- Hinge pin at one end of a hydraulic cylinder that raises a pump cradle under a robot.
- Datum: outer face of one of the two steel lugs that hold it.
- Lugs: each 7.9 mm thick with a 16.2 mm hole; 21 mm between their inner faces, so the far outer face is 36.9 mm from the datum.
- Cylinder eye: 20 mm wide, 16.05 mm bore, midway between the lugs.
- Load: 13.5 kN across the pin if the cradle jams while lifting.
- Motion: up to 13° of slow swing.
- Often under muddy water; workshops must be able to take it out from one side without a press.
- 120 a year.

Muddy water and a high load call for a strong stainless steel, so the pin is turned from 420, hardened, tempered at about 200 °C and then passivated. Left soft, 420 would rust in the mud and could seize in the eye and lugs. At 15.94 mm it slides into the eye with 0.11 mm of play and can be pushed out by hand.

A jammed cradle puts 13.5 kN on it. Over two shear faces of 200 mm² each, that is 34 MPa. Bending is worse: half the load on a lever of 9.5 mm between lug and eye makes 64 N m, or about 160 MPa.

A head 21 mm across and 4 mm high stops it on one side. On the other, a groove of 12 mm diameter and 1.5 mm width takes a DIN 6799 clip. The groove starts 37.3 mm from the head, just outside the far lug, so the thin section carries no cross load and the pin keeps up to 0.6 mm of end play. The shank is 43 mm long, with a 1 mm chamfer to find the holes.

The part in CadQuery (millimetres):

```python
"""Cylinder pin. z = 0 is under its head."""

import cadquery as cq

LUG = 7.94
CYLINDER_EYE = 20
CYLINDER_PIN = 16

LUG_IN = CYLINDER_EYE / 2 + 0.5
PIN_GRIP = 2 * (LUG_IN + LUG) + 0.4
CLIP_GROOVE = 12
CLIP_SLOT = 1.5
PIN_HEAD = 21
PIN_HEAD_HIGH = 4
PIN_LONG = 43
PIN_D = CYLINDER_PIN - 0.06

r, a, b = PIN_D / 2, -PIN_GRIP, -PIN_GRIP - CLIP_SLOT

# The half section, as (radius, height), turned about the pin's axis.
pin = (
    cq.Workplane("XZ")
    .polyline(
        [
            (0, PIN_HEAD_HIGH),
            (PIN_HEAD / 2, PIN_HEAD_HIGH),
            (PIN_HEAD / 2, 0),
            (r, 0),
            (r, a),
            (CLIP_GROOVE / 2, a),
            (CLIP_GROOVE / 2, b),
            (r, b),
            (r, 1 - PIN_LONG),
            (r - 1, -PIN_LONG),
            (0, -PIN_LONG),
        ]
    )
    .close()
    .revolve(360, (0, 0), (0, 1))
)

result = pin
```
